This body of a facer that planes two pipe ends at once holds two 655 mm discs with their backs 87.2 mm apart. From the disc axis and the plane midway between the discs, it takes bearings 130 and 125 mm across, 22 mm wide, centred 10 mm behind and 29 mm in front; 60 mm guide rods at 400 mm radius, at 133 and -47 degrees, the upper locked in by a 16 mm pin; a worm box (80 mm spigot, eight M8 on 95 mm) 551 mm up, seated 24 mm forward, with a 140 mm motor flange that starts 87 mm to the right, centred 614 mm up and 77 mm forward; and behind, under a 4.76 mm sealed cover, a 12B chain with a 20 mm tensioner stud 405 mm up. Pads 1.2 mm thick at 320 to 329 mm radius catch the discs under 3 kN of feed, the chain pulls 3.5 kN, and the 106 kg tool, hoisted from both sides, may weigh 125 kg; 200 a year, used in rain.

The hoist limit calls for aluminium. The ring, its floor and the chain case's wall alone are over 6.2 million mm³, or 17 kg in A356, and in iron they would add 28 kg to the 106. At 200 a year a sand pattern pays, but a pressure die of this size doesn't.

A 680 mm ring carries the pads behind the front disc's rim. Six ribs, 27 mm high over a 9 mm floor, tie it to the bearing hub, where both bearings seat against one 17 mm shoulder.

The casting is milled to 79.2 mm deep. With its cover it makes 84 mm, which leaves 1.6 mm a side for pad, glue and running gap.

A hook goes over the upper rod and an open fork onto the lower, both with seats of 30.5 mm radius for 0.5 mm of play. Two 22 mm posts back the cover where the chain case opens through the ring. An opening on each side serves the hoist. Draft is 1.5 degrees, and machined faces get 4 mm of stock.

The part in build123d (millimetres):

```python
"""Facer housing: x to the right, y up, z forward, from the disc axis and the plane midway between the discs."""

import math
from build123d import *

REST_OFFSET = 283
CLEAR = {3: 3.4, 4: 4.5, 5: 5.5, 6: 6.6, 8: 9, 10: 11}  # clearance holes by thread
PITCH = {3: 0.5, 4: 0.7, 5: 0.8, 6: 1, 8: 1.25, 10: 1.5, 20: 2.5}
FACER_LEAN = 2
SEAT_R = 30.5
ROD_RADIUS = REST_OFFSET * math.sqrt(2)
LIFT_ANGLE = 21
RING_R, RING_WALL, RING_HALF = 340, 20, 42
FLANK = 26  # of the chain case, from upright
WEB_HALF, WEB_LIP = 11, 7  # the web stands out a little all round
DRAFT, CAST_R, CAST_STOCK = 1.5, 3, 4
EDGE_R = 5
DRIVE_Y = 551
CROWN_R = RING_R - DRIVE_Y * math.sin(math.radians(FLANK))
COVER_T = 4.76
COVER_INSET = 1
GASKET_W = 6
REBATE_W = 8
REBATE_DEPTH = 2
CASE_BACK, LAND_INSET = -RING_HALF + COVER_T, COVER_INSET + GASKET_W
PAD_Z, PAD_W, PAD_H, PAD_CORNER, PAD_SLOPE, SPINE_W, SPINE_Z = 24, 132, 150, 40, 20, 66, 22
HUB_D, HUB_SHOULDER_D, LEAD_IN_PLAY, LEAD_IN = 150, 113, 0.4, 2
PAD_FACING_D, HUB_FACING_D = 125, 160
FLANGE_ROOM_D, FLANGE_ROOM_AT = 56, (110, 601, 6)  # clears the motor's flange
RIB_T, RIB_TOP, RIBS, POCKET_FLOOR, POCKET_CORNER = 8, 36, 6, 9, 12
GRIP_OUTLINE = [(-190, 300), (-100, 523), (-195, 523), (-296, 336)]
GRIP_SLOT, GRIP_SLOT_W, GRIP_CORNER = ((-209, 380), (-165, 465)), 44, 34
LOOP_OUTLINE = [(298, -151), (406, -96), (406, 90), (290, 146), (250, -200), (332, -254)]
LOOP_SLOT_X, LOOP_SLOT_H, LOOP_CORNER, LOOP_WAIST = 378, 160, 36, 60
HOOK_OUTLINE = [(-290, 150), (-184, 272), (-285, 364), (-369, 287)]
FORK_OUTLINE = [(335, -328), (335, -268), (298, -208), (308, -130), (130, -310), (204, -280), (215, -328)]
HOOK_MOUTH, FORK_MOUTH = (-25, 131, 220), (0, 157, 70)  # a seat's first and last angle, and the length of its flanks
BOSS_CORNER, BLEND_R = 34, 18
PIN_D, PIN_ANGLE, PIN_OFFSET = 16, 34, 40  # the lock pin crosses the hook's mouth behind the rod, and bears on both sides of it
PIN_SEAT = 58
PIN_NECK = 22
PIN_HOLE_L = 146
PIN_BOSS_D, DRAIN_D, DRAIN_L, DRAIN_AT, DRAIN_SPOT_D, DRAIN_SPOT = 32, 8, 53, 143, 10, 20  # a boss walls the hole's end off from the chain, and a drain lets rain and grit out
PIN_SPOT_D = 25
DETENT_Z = -15
DETENT_WELL_D = 10
DETENT_WELL = 10
LANYARD_AT, LANYARD_THREAD = (-202, 344), 13
COVER_THREAD = 13
BEARING_DS = (130, 125)
BEARING_W = 22
BEARING_SEAT_DS = [d + 0.02 for d in BEARING_DS]
BEARING_ZS = (-21, 18)
POST_D, POST_ANGLES = 22, (90, 125)  # they back the cover and its pads across the chain case
PAD_BORE, PAD_SPIGOT, PAD_WELL_D, PAD_WELL = 68, 4, 15, 6
STUD_Y = 405
STUD_WASHER_D = 52
STUD_BOSS_Z = -3
STUD_HOLE = 20.5
BEAD_ROOM_D, BEAD_ROOM = 36, 8  # for the weld between stud and arm
SIDE_SPIGOT_D = 80
SIDE_CIRCLE = 95
UP = (Align.CENTER, Align.CENTER, Align.MIN)
DOWN = (Align.CENTER, Align.CENTER, Align.MAX)
SIDES = (-1, 1)
FLIP = Rot(180, 0, 0)


def polar(radius, angle, centre=(0, 0)):
    return (centre[0] + radius * math.cos(math.radians(angle)), centre[1] + radius * math.sin(math.radians(angle)))


def circle_spots(diameter, count, start=0):
    return [polar(diameter / 2, start + 360 * k / count) for k in range(count)]


def corners(sketch, *points):
    """The sketch's corner nearest to each point."""
    return [sketch.vertices().sort_by_distance((*point, 0))[0] for point in points]


def kinks(sketch):
    """The corners of the sketch that aren't rounded yet."""
    loops = [wire.order_edges() for wire in sketch.wires()]
    return corners(sketch, *[tuple(a @ 1)[:2] for loop in loops for a, b in zip(loop, [*loop[1:], loop[0]]) if (a % 1).get_angle(b % 0) > 0.5])


def rod_seats(lean):
    """Middles of the upper and the lower guide rod, for a tool that hangs at this lean."""
    return polar(ROD_RADIUS, 135 - lean), polar(ROD_RADIUS, -45 - lean)


def seat_outline(centre, start, end, outline, radius=SEAT_R):
    """The room cut for a guide rod: the seat runs from the angle start to end, the outline on from there."""
    with BuildSketch() as boss:
        with BuildLine():
            seat = CenterArc(centre, radius, start, end - start)
            Polyline(seat @ 1, *outline, seat @ 0)
        make_face()
    return boss.sketch


def seat_mouth(centre, start, end, length, stock=0):
    """The room of a rod seat and its two flanks."""
    ends = [polar(length, angle + turn, polar(SEAT_R - stock, angle, centre)) for angle, turn in ((end, 90), (start, -90))]
    return seat_outline(centre, start, end, ends, SEAT_R - stock)


def turned(*profile):
    """A round body about z from its half section (radius, z)."""
    with BuildPart() as body:
        with BuildSketch(Plane.XZ):
            with BuildLine():
                Polyline(*profile, close=True)
            make_face()
        revolve(axis=Axis.Z)
    return body.part


def tapped(d, depth):
    """The room of a blind thread under z = 0; its drill goes three pitches deeper."""
    core, end = (d - PITCH[d]) / 2, -depth - 3 * PITCH[d]
    return turned((0, 0), (d / 2, 0), (d / 2, -depth), (core, -depth), (core, end), (0, end - 0.6 * core))


def drilled(d, depth):
    """The room of a blind hole under z = 0, with the drill's point beyond this depth."""
    return turned((0, 0), (d / 2, 0), (d / 2, -depth), (0, -depth - 0.3 * d))


def level(shape, z):
    """The shape's flat faces at this height."""
    return shape.faces().filter_by(Plane.XY).filter_by_position(Axis.Z, z - 0.01, z + 0.01)


def drafted(outline, height, radius=0, angle=DRAFT):
    """A cast block, or the room of a cast pocket: it narrows from z = 0 to this height, where its edge may be rounded."""
    with BuildPart() as block:
        extrude(outline, height, dir=(0, 0, 1))
        draft(block.faces().filter_by(Plane.XY, reverse=True), Plane.XY, math.copysign(angle, height))
        if radius:
            fillet(level(block, height).edges(), radius)
    return block.part


HOOK_SEAT, FORK_SEAT = rod_seats(FACER_LEAN)
PIN_PLACE = Pos(*HOOK_SEAT) * Rot(0, 0, PIN_ANGLE) * Pos(-PIN_OFFSET, PIN_SEAT) * Rot(-90, 0, 0)
DETENT_AT, PIN_BOSS_AT = (tuple((PIN_PLACE * Pos(0, 0, z)).position)[:2] for z in (DETENT_Z, -PIN_HOLE_L))
DRAIN_PLACE = PIN_PLACE * Pos(-DRAIN_L, 0, -DRAIN_AT) * Rot(0, -90, 0)
BEARING_SEATS = [(Pos(0, 0, BEARING_ZS[0]) * FLIP, BEARING_W), (Pos(0, 0, RING_HALF), RING_HALF - BEARING_ZS[1])]  # mouth and depth
COVER_SCREW_INSET, COVER_SCREW_STEP = RING_WALL / 2 + COVER_INSET + 0.5, (90 + FLANK) / 4
POST_SPOTS = [polar(RING_R - COVER_SCREW_INSET, angle) for angle in POST_ANGLES]


def case_outline(inset=0):
    """Ring and chain case: two circles and their tangents, with a bay behind the hand slot."""
    low, high = polar(RING_R - inset, FLANK), polar(CROWN_R - inset, FLANK, (0, DRIVE_Y))
    with BuildSketch() as outline:
        with BuildLine():
            ThreePointArc((-low[0], low[1]), (0, inset - RING_R), low)
            Line(low, high)
            ThreePointArc(high, (0, DRIVE_Y + CROWN_R - inset), (-high[0], high[1]))
            Line((-high[0], high[1]), (-low[0], low[1]))
        make_face()
        SlotArc(Edge.make_line(*GRIP_SLOT), GRIP_SLOT_W + 2 * (WEB_LIP + inset), mode=Mode.SUBTRACT)
        fillet(kinks(outline), BOSS_CORNER - inset)
    return outline.sketch


def case_band(width):
    """A band round the land on which the cover lies."""
    with BuildSketch() as band:
        add(case_outline(LAND_INSET - width))
        add(case_outline(LAND_INSET), mode=Mode.SUBTRACT)
    return band.sketch


def cover_screw_spots():
    inset = COVER_SCREW_INSET
    low, high = Vector(polar(RING_R - inset, FLANK)), Vector(polar(CROWN_R - inset, FLANK, (0, DRIVE_Y)))
    right = [Vector(polar(RING_R - inset, FLANK - k * COVER_SCREW_STEP)) for k in (1, 2, 3)] + [low + (high - low) * k / 3 for k in range(4)]
    slot = Edge.make_line(*GRIP_SLOT)
    bay = slot @ 0.5 + (slot % 0.5).rotate(Axis.Z, -90) * (GRIP_SLOT_W / 2 + WEB_LIP + inset)
    left = [bay if p is right[-2] else Vector(-p.X, p.Y) for p in right]
    return [(p.X, p.Y) for p in left + right] + [(0, inset - RING_R), (0, DRIVE_Y + CROWN_R - inset), *POST_SPOTS]


def rim_outline(body):
    """Ring or chain case with the hook for the upper guide rod and the fork for the lower one, as cast."""
    with BuildSketch() as rim:
        Polygon(*HOOK_OUTLINE, align=None)
        Polygon(*FORK_OUTLINE, align=None)
        add(seat_mouth(HOOK_SEAT, -LIFT_ANGLE, *HOOK_MOUTH[1:], CAST_STOCK), mode=Mode.SUBTRACT)
        add(seat_mouth(FORK_SEAT, *FORK_MOUTH, CAST_STOCK), mode=Mode.SUBTRACT)
        add(body)
        fillet(corners(rim, HOOK_OUTLINE[2], FORK_OUTLINE[1]), BOSS_CORNER)
        fillet(corners(rim, *FORK_OUTLINE[2:4]), 2 * BOSS_CORNER)
        fillet([tip for tip in kinks(rim) if math.hypot(tip.X, tip.Y) > ROD_RADIUS - SEAT_R], EDGE_R)
        fillet(kinks(rim), BLEND_R)
    return rim.sketch


def web_outline():
    """The web with the hand slot and the side loop."""
    with BuildSketch() as body:
        add(rim_outline(case_outline()))
        offset(amount=WEB_LIP)
    with BuildSketch() as web:
        Polygon(*GRIP_OUTLINE, align=None)
        Polygon(*LOOP_OUTLINE, align=None)
        fillet(corners(web, GRIP_OUTLINE[2]), GRIP_CORNER)
        fillet(corners(web, *LOOP_OUTLINE[1:3]), LOOP_CORNER)
        fillet(corners(web, LOOP_OUTLINE[0]), LOOP_WAIST)
        with Locations((LOOP_SLOT_X, 0)):
            Rectangle(LOOP_SLOT_X, LOOP_SLOT_H, align=(Align.MAX, Align.CENTER), mode=Mode.SUBTRACT)
        add(body.sketch)
        fillet(kinks(web), POCKET_CORNER)
        SlotArc(Edge.make_line(*GRIP_SLOT), GRIP_SLOT_W, mode=Mode.SUBTRACT)
    return web.sketch


def rib_pocket():  # between the bearing hub, the ring and two ribs
    with BuildSketch() as pocket:
        Circle(RING_R - RING_WALL - 2 * CAST_R)
        Circle(HUB_D / 2 + 2 * CAST_R, mode=Mode.SUBTRACT)
        apex = (RIB_T / 2 / math.sin(math.pi / RIBS), 0)
        Polygon(apex, *[polar(2 * RING_R, side * 180 / RIBS, apex) for side in SIDES], align=None, mode=Mode.INTERSECT)
        fillet(kinks(pocket), POCKET_CORNER)
    return drafted(pocket.sketch, POCKET_FLOOR - RIB_TOP, EDGE_R)


def chain_room():
    """The hollow behind the web, with the bearing hub, the bosses of lock pin and tensioner and the cover's posts standing in it"""
    with BuildSketch() as outline:
        add(case_outline(RING_WALL))
        with Locations(PIN_BOSS_AT):
            Circle(PIN_BOSS_D / 2, mode=Mode.SUBTRACT)
        fillet(kinks(outline), POCKET_CORNER)
    with BuildPart() as room:
        with Locations((0, 0, CASE_BACK - CAST_STOCK)):
            add(drafted(outline.sketch, CAST_STOCK - CASE_BACK))
        for spot, diameter, face in (((0, 0), HUB_D, BEARING_ZS[0]), ((0, STUD_Y), STUD_WASHER_D, STUD_BOSS_Z), *[(post, POST_D, CASE_BACK) for post in POST_SPOTS]):
            with BuildSketch(mode=Mode.PRIVATE) as boss:
                with Locations(spot):
                    Circle(diameter / 2)
            add(drafted(boss.sketch, face - CAST_STOCK), mode=Mode.SUBTRACT)
        fillet(level(room, 0).edges(), CAST_R)
    return room.part


def facer_casting():
    """The housing as it leaves the sand, parted at z = 0, with stock on the faces that are machined."""
    top = RING_HALF + CAST_STOCK
    with BuildSketch() as circle:
        Circle(RING_R)
    with BuildSketch() as recess:
        Circle(RING_R - RING_WALL)
        Circle(HUB_D / 2, mode=Mode.SUBTRACT)
    with BuildSketch() as bores:
        Circle(HUB_SHOULDER_D / 2 - CAST_STOCK)
        with Locations((0, DRIVE_Y)):
            Circle(PAD_BORE / 2 - CAST_STOCK)
    web = web_outline()
    with BuildPart() as casting:
        add(drafted(web, WEB_HALF, CAST_R))
        add(drafted(web, -WEB_HALF, CAST_R))
        add(drafted(rim_outline(circle.sketch), top))
        add(drafted(rim_outline(case_outline()), CASE_BACK - CAST_STOCK))
        # Spine, with a pad each for the gearbox and the tensioner's washer
        with BuildSketch(Plane.XY.offset(WEB_HALF)) as spine:
            with Locations((0, DRIVE_Y)):
                RectangleRounded(PAD_W, PAD_H, PAD_CORNER)
            Rectangle(SPINE_W, DRIVE_Y, align=UP[1:])
            fillet(kinks(spine), EDGE_R)
        extrude(amount=SPINE_Z - WEB_HALF, taper=PAD_SLOPE)
        fillet(casting.edges().filter_by_position(Axis.Z, WEB_HALF + 1, SPINE_Z + 0.01).filter_by_position(Axis.Y, RING_R - EDGE_R, RING_R), EDGE_R)
        with Locations((0, 0, SPINE_Z)):
            for y, diameter in ((DRIVE_Y, SIDE_CIRCLE + 2 * CLEAR[8]), (STUD_Y, STUD_WASHER_D - 2)):
                with Locations((0, y)):
                    Cone(diameter / 2 + 2, diameter / 2, PAD_Z + CAST_STOCK - SPINE_Z, align=UP)
        fillet([wire.edge() for wire in level(casting, SPINE_Z)[0].inner_wires()], PAD_Z - SPINE_Z)
        fillet([edge for side in SIDES for wire in level(casting, side * WEB_HALF)[0].inner_wires() for edge in wire.edges()], CAST_R)
        # Ribbed recess behind the front disc, and the chain's room
        with Locations((0, 0, top)):
            add(drafted(recess.sketch, RIB_TOP - top, CAST_R), mode=Mode.SUBTRACT)
        with Locations((0, 0, RIB_TOP)):
            with PolarLocations(0, RIBS):
                add(rib_pocket(), mode=Mode.SUBTRACT)
        add(chain_room(), mode=Mode.SUBTRACT)
        for side in SIDES:
            with Locations((0, 0, side * top)):
                add([drafted(bore, -side * top) for bore in bores.faces()], mode=Mode.SUBTRACT)
    return casting.part


with BuildPart() as housing:
    add(facer_casting())
    # Both faces and the rod seats
    split(bisect_by=Plane.XY.offset(RING_HALF), keep=Keep.BOTTOM)
    split(bisect_by=Plane.XY.offset(CASE_BACK))
    extrude(Plane.XY.offset(CASE_BACK) * case_band(REBATE_W), REBATE_DEPTH, mode=Mode.SUBTRACT)  # for the gasket
    for seat, mouth in ((HOOK_SEAT, HOOK_MOUTH), (FORK_SEAT, FORK_MOUTH)):
        extrude(seat_mouth(seat, *mouth), 2 * RING_HALF, both=True, mode=Mode.SUBTRACT)
    # Pads on the spine; behind it the hub's end and the tensioner's boss
    with Locations((0, DRIVE_Y, PAD_Z), (0, STUD_Y, PAD_Z)):
        Cylinder(PAD_FACING_D / 2, RING_HALF, align=UP, mode=Mode.SUBTRACT)
    for place, diameter in (((0, 0, BEARING_ZS[0]), HUB_FACING_D), ((0, STUD_Y, STUD_BOSS_Z), PAD_FACING_D)):
        with Locations(place):
            Cylinder(diameter / 2, RING_HALF, align=DOWN, mode=Mode.SUBTRACT)
    with Locations(FLANGE_ROOM_AT):
        Cylinder(FLANGE_ROOM_D / 2, WEB_HALF, align=UP, mode=Mode.SUBTRACT)
    # Housing seats 6017 and 6016; a loose step starts each bearing square
    Hole(HUB_SHOULDER_D / 2, RING_HALF)
    for (mouth, depth), seat in zip(BEARING_SEATS, BEARING_SEAT_DS):
        with Locations(mouth):
            CounterBoreHole(seat / 2, (seat + LEAD_IN_PLAY) / 2, LEAD_IN, depth)
    with Locations(Pos(0, STUD_Y, STUD_BOSS_Z) * FLIP):
        CounterBoreHole(STUD_HOLE / 2, BEAD_ROOM_D / 2, BEAD_ROOM, RING_HALF)
    # Seat of the worm box 063: spigot 80, screws on 95
    with Locations((0, DRIVE_Y, PAD_Z)):
        CounterBoreHole(PAD_BORE / 2, SIDE_SPIGOT_D / 2, PAD_SPIGOT, PAD_Z)
    with Locations(*[Pos(x, DRIVE_Y + y) * FLIP for x, y in circle_spots(SIDE_CIRCLE, 8)]):
        CounterBoreHole(CLEAR[8] / 2, PAD_WELL_D / 2, PAD_WELL, RING_HALF)
    with Locations(PIN_PLACE):
        Cylinder(PIN_D / 2, PIN_HOLE_L, align=DOWN, mode=Mode.SUBTRACT)
        Cylinder(PIN_SPOT_D / 2, PIN_NECK, align=UP, mode=Mode.SUBTRACT)
    with Locations(DRAIN_PLACE):
        Cylinder(DRAIN_SPOT_D / 2, DRAIN_SPOT, align=DOWN, mode=Mode.SUBTRACT)  # a spot face starts the drill on the slanting flank
        add(drilled(DRAIN_D, DRAIN_L), mode=Mode.SUBTRACT)
    with Locations((*DETENT_AT, CASE_BACK)):
        Cylinder(8 / 2, -CASE_BACK, align=UP, mode=Mode.SUBTRACT)  # M8 for the ball plunger
        Cylinder(DETENT_WELL_D / 2, DETENT_WELL, align=UP, mode=Mode.SUBTRACT)
    with Locations((*LANYARD_AT, WEB_HALF)):
        add(tapped(6, LANYARD_THREAD), mode=Mode.SUBTRACT)
    with Locations(*[Pos(*spot, CASE_BACK) * FLIP for spot in cover_screw_spots()]):
        add(tapped(5, COVER_THREAD), mode=Mode.SUBTRACT)

result = housing.part
```
